Each driven wheel of a small harvester turns freely on its axle until something couples the two. This part is the coupling's axle side. The same piece must serve left and right. Datum: the axle's outer end.

- Axle: 25 mm, with an 8 x 7 mm parallel key, 28 mm long.
- The wheel hub's bush ends 30.5 mm inboard. An end washer of 31 mm closes the axle.
- The hub's face has six 8.3 mm holes on a 30 mm radius.
- Left wheel: coupled by a bought index plunger, M16 x 1.5, with 10 mm of thread and a 19 mm hexagon.
- Right wheel: coupled permanently by two M8 screws.
- The wheel rim, with an 85 mm centre hole, must come off over this part.
- Torque: up to 165 N m, when the drive stalls on one wheel; reversing.
- Wet soil and washing; 50 a year.

At stall the key presses with 165 / 0.0125 = 13,200 N on 20 x 3 mm of keyway, or 220 MPa, and reverses. That is close to the yield of aluminium, so the flange is turned from C45 and broached. Zinc plating keeps off rust; bore and threads are masked.

The disc is 84 mm across, so the rim passes over it with 0.5 mm to spare all round. It is 10 mm thick, the plunger's full thread length. The M16 hole and the two M8 holes sit 120 degrees apart on the 30 mm radius, so either coupling meets the hub's holes.

The boss is 37 mm across, which leaves 0.5 mm beside the corners of the plunger's hexagon. An M5 set screw in it stops rattle on the key. The whole is 30 mm long and fits between hub and end washer without clamping the wheel.

CAD program (build123d, mm):

```python
"""Drive flange. z = 0 is the disc's face toward the wheel hub, 30.3 mm inboard of the axle's outer end; z points outward."""

import math
from build123d import *

def sin(angle):
    return math.sin(math.radians(angle))


def cos(angle):
    return math.cos(math.radians(angle))


def polar(radius, angle, centre=(0, 0)):
    return centre[0] + radius * cos(angle), centre[1] + radius * sin(angle)


KEYS = {10: (3, 3, 1.8, 1.4), 12: (4, 4, 2.5, 1.8), 20: (6, 6, 3.5, 2.8), 25: (8, 7, 4, 3.3)}  # DIN 6885 by shaft: width, height, depth in shaft, in hub
LEAD_IN = 0.5
AXLE_D = 25
DRIVER_D = 84
DRIVER_T = 10
DRIVER_HUB_D = 37
DRIVER_L = 30
DRIVER_SCREW_Z = 20
DOG_R = 30
PLUNGER_D = 16
CUT = Mode.SUBTRACT
ALONG_X, ALONG_Y = (0, 90, 0), (90, 0, 0)


def cross_holes(places, diameter, along=ALONG_X, length=200):
    with Locations(*places):
        Cylinder(diameter / 2, length, rotation=along, mode=CUT)


def revolved(points, mode=Mode.ADD):
    """Revolves (radius, z) points about Z."""
    with BuildSketch(Plane.XZ) as section:
        with BuildLine():
            Polyline(*points, close=True)
        make_face()
    revolve(section.sketch, Axis.Z, mode=mode)


def stepped(steps, start=0, lead=LEAD_IN):
    """A round body from (diameter, length) steps up Z, each outside corner chamfered."""
    points, z = [(0, start)], start
    for k, (d, length) in enumerate(steps):
        before, after = steps[k - 1][0] if k else 0, steps[k + 1][0] if k + 1 < len(steps) else 0
        points += [(d / 2 - lead, z), (d / 2, z + lead)] if d - before > 2 * lead else [(d / 2, z)]
        z += length
        points += [(d / 2, z - lead), (d / 2 - lead, z)] if d - after > 2 * lead else [(d / 2, z)]
    revolved([*points, (0, z)])


def bored(steps, lead=LEAD_IN):
    """A through bore from (diameter, length) steps up Z, both mouths chamfered."""
    points, z = [], 0
    for d, length in steps:
        points += [(d / 2, z), (d / 2, z := z + length)]
    first, last = points[0][0], points[-1][0]
    revolved([(0, 0), (first + lead, 0), (first, lead), *points[1:-1], (last, z - lead), (last + lead, z), (0, z)], CUT)


def hub_keyway(shaft):
    width, _, _, depth = KEYS[shaft]
    Box(shaft / 2 + depth, width, 300, align=(Align.MIN, Align.CENTER, Align.CENTER), mode=CUT)


DOGS = [polar(DOG_R, a) for a in (-60, 60)]
DRIVER_TAPS = [((-DOG_R, 0), PLUNGER_D), *[(point, 8) for point in DOGS]]

with BuildPart() as part:
    stepped([(DRIVER_D, DRIVER_T), (DRIVER_HUB_D, DRIVER_L - DRIVER_T)])
    bored([(AXLE_D, DRIVER_L)])
    hub_keyway(AXLE_D)
    for point, size in DRIVER_TAPS:
        cross_holes([point], size, (0, 0, 0))
    cross_holes([(0, DRIVER_HUB_D / 2, DRIVER_SCREW_Z)], 5, ALONG_Y, DRIVER_HUB_D)

result = part.part
```
